Seals a cast cover to the end of an aluminium body with two air cylinders. Left and right sides are pressurised by turns, up to 0.6 MPa, and must stay apart. Coordinates are x from the mid-plane and y up from the base, in mm.

- Each side's loop encloses a cylinder mouth, 22 across at (±16.5, 18.5), and an air passage, 3 across at (±26.7, 29). These two may share air.
- The cover gets a groove along the seal's path, 1.8 wide and 1.4 deep.
- Port holes in the cover, 8.8 across at (±25, 32), end only 1.2 behind its face, so the groove must pass round them.
- Greasy air, 5 to 50 °C.
- The cover is fitted on edge, with the seal already in it.
- One piece per cover, 20,000 a year.

One loop a side is enough, since the cylinder and its passage share air. The loop runs at 11.9 mm radius round the cylinder, so the bead's edge stays 0.35 mm outside the mouth. It then swings at 6.1 mm round the port hole. Any tighter than 5.3 mm, a 1.4 mm deep groove would cut into that hole. A concave 6 mm radius joins the two arcs, so the loop has no sharp corner there.

The bead is 1.1 mm wide and 1.8 high: 22% squeeze, with about a fifth of the groove left free for the rubber to spread. Ten pips on each loop, 0.2 mm wider than the groove, grip its walls while the cover stands on edge.

A straight tie between the loops keeps them one piece. The material is compression-moulded nitrile, for the grease.

The part in CadQuery (millimetres):

```python
"""Port gasket."""

import math

import cadquery as cq

bore_x = 16.5
bore_z = 18.5
bead_w = 1.1
bead_h = 1.8
bead_groove_w = 1.8
pip_d, pip_h, pip_count = bead_groove_w + 0.2, 0.8, 10  # pips centre each loop in its groove and hold it there
bead_r, port_bead_r, bead_neck_r = 11.9, 6.1, 6  # the port gasket's path round a bore and round its port
port_x, port_z = 25, 32


def polar(centre, r, angle):
    """The point at that radius and angle from a centre."""
    return (centre[0] + r * math.cos(angle), centre[1] + r * math.sin(angle))


# the triangle between the bore, its port and the centre of a neck
bore, port = (bore_x, bore_z), (port_x, port_z)
bore_side, port_side = bead_r + bead_neck_r, port_bead_r + bead_neck_r
span = math.dist(bore, port)
lean = math.atan2(port_z - bore_z, port_x - bore_x)
bore_a = math.acos((bore_side**2 + span**2 - port_side**2) / (2 * bore_side * span))
port_a = math.acos((port_side**2 + span**2 - bore_side**2) / (2 * port_side * span))
neck_a = math.pi - bore_a - port_a

# the path's arcs in order: centre, radius, start angle, turn
path = [
    (bore, bead_r, lean + bore_a, 2 * (math.pi - bore_a)),
    (polar(bore, bore_side, lean - bore_a), bead_neck_r, lean - bore_a + math.pi, -neck_a),
    (port, port_bead_r, lean + port_a - math.pi, 2 * (math.pi - port_a)),
    (polar(bore, bore_side, lean + bore_a), bead_neck_r, lean - port_a, -neck_a),
]
path_length = sum(r * abs(turn) for _, r, _, turn in path)


def path_point(distance):
    """The point that far along the path."""
    distance %= path_length
    for centre, r, start, turn in path:
        length = r * abs(turn)
        if distance <= length:
            return polar(centre, r, start + turn * distance / length)
        distance -= length
    return polar(centre, r, start + turn)


def port_rooms(grow):
    """Two rooms, each round a bore and its port; grow is measured from the port gasket's path."""
    centre, r, start, _ = path[0]
    room = cq.Workplane("XY").moveTo(*polar(centre, r + grow, start))
    for centre, r, start, turn in path:
        r += grow if turn > 0 else -grow
        room = room.threePointArc(polar(centre, r, start + turn / 2), polar(centre, r, start + turn))
    return room.close().extrude(bead_h).mirror("YZ", union=True)


def port_bead(width):
    """The port gasket's loops, joined in the middle by a tie."""
    tie = cq.Workplane("XY").center(0, bore_z).rect(2 * bore_x, width).extrude(bead_h)
    return port_rooms(width / 2).union(tie).cut(port_rooms(-width / 2))


pitch = path_length / pip_count
bore_length = path[0][1] * path[0][3]
right_pips = [path_point((i + 0.5) * pitch) for i in range(pip_count)]
# the left loop's pips are spaced from the other end of its bore arc
left_pips = [(-x, y) for x, y in (path_point(bore_length + (i + 0.5) * pitch) for i in range(pip_count))]

pips = (
    cq.Workplane("XY", origin=(0, 0, (bead_h - pip_h) / 2))
    .pushPoints(right_pips + left_pips)
    .circle(pip_d / 2)
    .extrude(pip_h)
)

result = port_bead(bead_w).union(pips)
```
